- This bar joins the two feet of a conveyor's castor stand and keeps them parallel.
- Datum: the middle of the stand, at half the feet's height.
- Feet: mild steel tubes 60 mm high with 4 mm walls and outside corners of R6.5. Their inner faces are closed and stand at x = ±135 mm.
- A steel lashing eye with a 28 × 8 mm foot stands on top of the bar, against the left foot.
- Load: if one castor loses the floor, its foot carries 750 N in the middle but rests on one wheel up to 308 mm away. The bar must take that twist, about 230 N m.
- Room: within the feet's height.
- Oil and water drip on it.
- Quantity: 100 a year.

Twist is the hard load here, so the bar is a closed section: a sawn S235 tube, 40 mm wide, 30 mm high, with a 4 mm wall, 270 mm long to fit between the feet.

The twist of 231 N m, spread round an enclosed area of about 920 mm², gives 231,000 / (2 × 920 × 4) = 31 MPa of shear. Beside a small hole the stress rises about fourfold, to 125 MPa, still well under the yield of 235.

At 30 mm high, the tube leaves 8.5 mm of flat on the foot's face above and below it, where the weld can lie clear of the rounded corners. Both walls are 4 mm, so they heat alike.

The feet close both ends. A 5 mm vent in the underside lets hot air out while the last weld is made, and does not collect drips. The tube is powder-coated with the welded base.

CAD program (build123d, mm):

```python
"""Cross tube."""

from build123d import *

FOOT_X = 150
FOOT_W = 30
TUBE_WALL, TUBE_R = 4, 6.5
CROSS_TUBE_W, CROSS_TUBE_H = 40, 30
VENT_D = 5
DOWN = (Align.CENTER, Align.CENTER, Align.MAX)
CUT = Mode.SUBTRACT


def box_section(w, h):
    with BuildSketch() as section:
        RectangleRounded(w, h, TUBE_R)
        RectangleRounded(w - 2 * TUBE_WALL, h - 2 * TUBE_WALL, TUBE_R - TUBE_WALL, mode=CUT)
    return section.sketch


with BuildPart() as tube:
    extrude(Plane.YZ * box_section(CROSS_TUBE_W, CROSS_TUBE_H), amount=FOOT_X - FOOT_W / 2, both=True)
    Cylinder(VENT_D / 2, CROSS_TUBE_H, align=DOWN, mode=CUT)  # vent for welding

result = tube.part
```
